A small laser sensor in the end of a pallet shuttle looks ahead and up at the next stored pallet, and this part holds it at its angle; 300 are needed a year. In a frame on the end panel, centred on the sensor's window and already turned 8° in the panel's plane, with x outward to the side and z up, the panel has M4 threads at x −18 and −4, z −7. The sensor weighs 45 g and is 21 mm wide, 22 high and 28 deep; its lens belongs at x 0, z −1.5, 36 in front of the panel, with the beam 17° up, and its +x side has M3 threads 8 and 22 behind the lens. The surrounding box leaves 39.7 in front of the panel and 21 toward +x.

With 45 g to carry, stiffness is no issue and the angle is everything. The bracket is an L of 1.9 mm S235, laser-cut with one square bend and zinc-plated.

The 17° is not bent but cut: the two 3.4 holes for the sensor lie on a line that slopes by that angle, 28.3 and 15.0 in front of the panel. A laser places holes more accurately than a press brake sets an odd angle. But an M3 screw has 0.4 of play in a 3.4 hole, and with the holes 14 apart the sensor can still tip 1.6° either way. So it is held at 17° by a gauge that stands on the panel while its screws are tightened. The panel's threads already supply the 8° turn, so the bracket itself stays square. But its M4 screws have 0.5 of play in their 4.5 holes, also 14 apart, and it can turn 2° either way. So a gauge against the panel's side edge holds it at 8° while they are tightened, before the sensor goes on.

The leg's inner face stands at x 10.5, flat against the sensor's side, and reaches 35 out, short of the box. The foot is 20 high and runs to x −24, which takes both M4 screws beside each other. The sensor's screws enter from the free side of the leg.

The part in build123d (millimetres):

```python
"""Gap bracket. Its foot lies on the panel at y = 0, and the middle of the box's window on x = 0, z = 0."""

from build123d import *

T_COVER = 1.9
CLEAR = {3: 3.4, 4: 4.5, 5: 5.5, 6: 6.6, 8: 9, 10: 11}  # ISO 273 medium
GAP_SENSOR = (21, 28, 22)
GAP_TILT = 17
GAP_LENS = (0, -36, -1.5)
GAP_THREADS = (8, 22)
GAP_FOOT, GAP_LEG, GAP_BRACKET_Z, GAP_FEET = 24, 35, (-16, 4), [(-18, -7), (-4, -7)]
MIN_Z = (Align.CENTER, Align.CENTER, Align.MIN)


def block(x, y, z, mode=Mode.ADD):
    """A box between two values on each axis."""
    with Locations((min(x), min(y), min(z))):
        Box(abs(x[1] - x[0]), abs(y[1] - y[0]), abs(z[1] - z[0]), align=Align.MIN, mode=mode)


def rods(d, length, way, *starts, mode=Mode.ADD):
    """Round bosses of one size, from each start along way."""
    with Locations(*[Plane(start, z_dir=way) for start in starts]):
        Cylinder(d / 2, length, align=MIN_Z, mode=mode)


def holes(d, depth, way, *mouths):
    rods(d, depth, way, *mouths, mode=Mode.SUBTRACT)


def flange(start, end, out, toward, t, r, height):
    """A flange bent through 90 degrees. The bend begins on the outer face between start and end, runs on along out and turns toward."""
    start, end, big = Vector(start), Vector(end), r + t
    with BuildSketch(Plane(start, x_dir=out, z_dir=Vector(out).cross(Vector(toward)))) as section:
        with BuildLine():
            RadiusArc((0, 0), (big, big), -big)
            Polyline((big, big), (big, height), (r, height), (r, big))
            RadiusArc((r, big), (0, t), r)
            Line((0, t), (0, 0))
        make_face()
    extrude(section.sketch, amount=(end - start).length, dir=(end - start).normalized())


def gap_sensor_place():
    """In its bracket: on the lens, tipped up."""
    return Pos(GAP_LENS) * Rot(-GAP_TILT, 0, 0)


t, side, (low, high) = T_COVER, GAP_SENSOR[0] / 2, GAP_BRACKET_Z
with BuildPart() as bracket:
    block((-GAP_FOOT, side - t), (-t, 0), GAP_BRACKET_Z)
    flange((side - t, 0, low), (side - t, 0, high), (1, 0, 0), (0, -1, 0), t, t, GAP_LEG)
    holes(CLEAR[4], t, (0, -1, 0), *[(x, 0, z) for x, z in GAP_FEET])
    holes(CLEAR[3], t, (1, 0, 0), *[(gap_sensor_place() * Pos(side, y, 0)).position for y in GAP_THREADS])

result = bracket.part
```
